Design the strip that closes the hinge end of a console's screen lid, between two hinge covers, and carries the screen's menu keys. Datum: the lid's middle (x), the outer face of its rear wall (y, forward negative) and its underside (z).

- The screen's frame ends at y −27.5; the covers begin at x ±116.5. All should lie flush at z 0.
- The rear wall has M3 threads at x ±100, z 8.5.
- Rubber keys at y −15: 7 mm across at x −66.5, −43.5, −20.5 and 2.5; 4.5 mm across at x 36.
- Their circuit board lies parallel, 3 mm inside the strip, with M3 holes at x −79, −32 and 19, y −15.
- Cables cross the rear wall at x 63 to 77, above z 5.
- With the lid shut, a switch plunger presses on the strip's rear at x −60, z 5.5.
- Fingers press the keys; 2,000 a year.

The strip has to cover two faces, the underside and the rear, so it is an angle: 28 mm deep under the lid and 19 mm up the rear wall. At 232 mm long it leaves 0.5 mm to each cover, and the same to the screen's frame.

One laser cut and one bend in 1 mm DC01 steel make it, with powder coat to match the lid. The rear leg lies flat on the lid's wall under two M3 screws, and also gives the switch plunger a firm face.

The key holes are 0.6 mm larger than the keys, so rubber doesn't bind on paint. Three 4.2 mm holes on the same line take clinch standoffs. These hold the board 3 mm off, close to the keys, so the board backs each press.

A notch 14 mm wide, open at the top, lets the cables through. It stops 5 mm above the underside, so the strip stays in one piece and the notch can't be seen from the front.

CAD program (OpenSCAD, mm):

```openscad
// Menu panel, in the whole console's coordinates: the brief's datum lies at x 0, y 362, z 21.

$fn = 96;

SIDES = [1, -1];                                  // right, left
T = 1;
CLEAR_3 = 3.4;                                    // clearance hole
SEAT_3 = 4.2;
KEY_D = 7;
KEY_PLAY = 0.6;
KEY_PITCH = 23;
LID_BOTTOM = 21;
LID_TOP = 43.4;
AXIS_Y = 355;
LID_END = AXIS_Y + 7;
STRIP_Y = 335;
COVER_X = 155;
COVER_W = 77;
COVER_SCREW_Z = 29.5;
NOTCH_Y = AXIS_Y - 8;
MENU_X = -32;
MENU_Y = 347;
MENU_POST_XS = [-79, -32, 19];
MENU_KEYS = concat(
    [for (k = [0:3]) [MENU_X + (k - 1.5) * KEY_PITCH, KEY_D]],
    [[36, 4.5]]
);                                                // [x, diameter]; the small one is the power key
CARRIER_Y = AXIS_Y + 12.5;
LOOM_X = 70;

PANEL_SCREWS = [for (s = SIDES) [s * 100, COVER_SCREW_Z]];
MENU_POSTS = [for (x = MENU_POST_XS) [x, MENU_Y]];

eps = 0.01;

// The lid's cables pass here, across the hinge axis.
module loom_notch(bottom) {
    translate([LOOM_X - 7, NOTCH_Y, bottom])
        cube([14, CARRIER_Y - NOTCH_Y, LID_TOP - bottom]);
}

// Quarter bend from the sheet up to the flange
function bend(r) = [
    for (i = [0:$fn / 4])
        let (a = -90 + i * 360 / $fn)
        [LID_END - T + r * cos(a), LID_BOTTOM + 2 * T + r * sin(a)]
];

function reversed(points) = [for (i = [len(points) - 1:-1:0]) points[i]];

module hinge_strip(width) {
    translate([-width / 2, 0, 0])
        rotate([90, 0, 90])
            linear_extrude(width)
                polygon(concat(
                    [[STRIP_Y, LID_BOTTOM]],
                    bend(2 * T),
                    [[LID_END + T, 40], [LID_END, 40]],
                    reversed(bend(T)),
                    [[STRIP_Y, LID_BOTTOM + T]]
                ));
}

module sheet_hole(p, d) {
    translate([p[0], p[1], LID_BOTTOM - eps])
        cylinder(d = d, h = T + 2 * eps);
}

module flange_hole(p, d) {
    translate([p[0], LID_END - eps, p[1]])
        rotate([-90, 0, 0])
            cylinder(d = d, h = T + 2 * eps);
}

module panel() {
    difference() {
        hinge_strip(2 * COVER_X - COVER_W - 1);
        for (key = MENU_KEYS)
            sheet_hole([key[0], MENU_Y], key[1] + KEY_PLAY);
        for (p = MENU_POSTS)
            sheet_hole(p, SEAT_3);
        for (p = PANEL_SCREWS)
            flange_hole(p, CLEAR_3);
        loom_notch(26);
    }
}

panel();
```
